Twelve of these windings, one on each stator tooth, drive a servo motor; four in series make a phase, and three phases are joined in a star. The insulated tooth is a core 5.0 mm wide and 28.4 mm long with 0.7 mm corners, between guides 18.4 and 24.4 mm from the motor's axis. On each side the room ends at a plane through the axis, 15° from the tooth's middle, less 0.23 mm for film. The wire starts and ends on two 0.6 mm pins at the rear, 15.8 mm from the axis and 1.8 mm either side of the middle. They stand in a block that rises 1.8 mm above the core's end; a slot 1.1 mm wide leads the wire's start down through block and inner guide to the core. Peak tooth flux is 0.16 mWb with five pole pairs. The supply is 200 V at up to 6000 rpm and 1.6 A continuous, and epoxy will surround the winding. Yearly need: 1.2 million.

Voltage sets the turns and room sets the wire. With 66 turns a tooth, a phase gives 264 × 0.97 × 0.16 mWb × 3142 rad/s = 129 V peak at 6000 rpm, or 158 V rms between phases. That leaves the amplifier some of its 200 V to push current.

The wire is 0.4 mm enamelled copper, 0.45 over the enamel, laid at 0.46 pitch. Thirteen wires side by side fill the 6 mm between the guides. The slot narrows toward the bore, so the six layers are 13, 13, 13, 11, 11 and 8 wires wide, all reaching to the outer guide. Each layer loses half a turn at its ends, which leaves 66. Turns lie straight in the slots and cross over in the corners.

A mean turn is 74 mm, which makes 0.67 Ω a coil and 1.7 W cold at 1.6 A. At 12.7 A/mm² the coil depends on the epoxy to stay cool. Both ends finish at the rear pins, ready for soldering.

The model, in CadQuery:

```python
"""Coil."""

import math
import cadquery as cq

STACK = 24
TOOTH_W = 4.6
YOKE_X = 24.6
LINER_T = 0.2
CAP_T = 2.2
CAP_R = 0.7
CAP_PLAY = 0.02
WIRE_OVER = 0.45
WIRE_PITCH = 0.46
LAYERS = (13, 13, 13, 11, 11, 8)
COIL_W, COIL_X = TOOTH_W + 2 * LINER_T, YOKE_X - LINER_T - CAP_PLAY  # the coil's inner width and its outer end
BLOCK_H = 4
COIL_PIN_X = 15.8
COIL_PIN_Y = COIL_W / 2 - CAP_R
COIL_PIN_D = 0.6


def polar(r, angle):
    return r * math.cos(math.radians(angle)), r * math.sin(math.radians(angle))


WRAP_R = (COIL_PIN_D + WIRE_PITCH) / 2
WIRE_START = (COIL_PIN_X, -COIL_PIN_Y - WRAP_R, STACK + BLOCK_H + WIRE_PITCH / 2)
OUT, ACROSS, ALONG = cq.Vector(1, 0, 0), cq.Vector(0, 1, 0), cq.Vector(0, 0, 1)


def winding():
    """The wire's way from pin to pin, in quarter turns: (straight, the way it bends next, radius, outward shift in that bend).
    Turns lie straight and side by side in the slots, and cross over in the corners. Each end is wrapped three times; half a wrap is drawn"""
    moves = [0, 0, 0]
    for layer, turns in enumerate(LAYERS):
        way = -1 if layer % 2 else 1
        moves += [way, 0, 0, 0] * (turns - 2) + [way] + ([0, 0, "out", 0, 0] if layer < len(LAYERS) - 1 else [0, 0])
    first, last = (COIL_X - (turns - 0.5) * WIRE_PITCH - COIL_PIN_X for turns in (LAYERS[0], LAYERS[-1]))
    lead_in = [(0, ACROSS), (0, OUT), (first - 3 * WRAP_R, -ALONG), (BLOCK_H - CAP_T - 2 * WRAP_R, OUT), (0, -ACROSS)]
    lead_out = [(0, -OUT), (last - WRAP_R, ACROSS), (0, OUT)]
    straights, ways = (COIL_W - 2 * CAP_R, STACK + 2 * (CAP_T - CAP_R)), (-ALONG, ACROSS, ALONG, -ACROSS)
    radius, steps = CAP_R + WIRE_PITCH / 2, []
    for k, move in enumerate(moves):
        out = move == "out"
        steps.append((straights[k % 2] + WIRE_PITCH * out if k else 0, ways[k % 4], radius, 0 if out else move * WIRE_PITCH))
        radius += WIRE_PITCH * out
    return [(*step, WRAP_R, 0) for step in lead_in] + steps + [(*step, WRAP_R, 0) for step in lead_out]


at, way, edges = cq.Vector(WIRE_START), -OUT, []
for straight, side, radius, shift in winding():
    corner = at + way * straight
    turn = [corner + way * polar(radius, a)[1] + side * (radius - polar(radius, a)[0]) + OUT * (shift * a / 90) for a in range(0, 91, 18)]
    if straight:
        edges.append(cq.Edge.makeLine(at, corner))
    edges.append(cq.Edge.makeSpline(turn, tangents=[way, side]) if shift else cq.Edge.makeTangentArc(corner, way, turn[-1]))
    at, way = turn[-1], side

wire_r = WIRE_OVER / 2 / math.cos(math.radians(22.5))
coil = (
    cq.Workplane(cq.Plane(origin=WIRE_START, xDir=ACROSS, normal=-OUT))
    .polyline([polar(wire_r, 22.5 + 45 * i) for i in range(8)])  # round enamelled wire
    .close()
    .sweep(cq.Wire.assembleEdges(edges), transition="transformed", clean=False)
)

result = coil
```
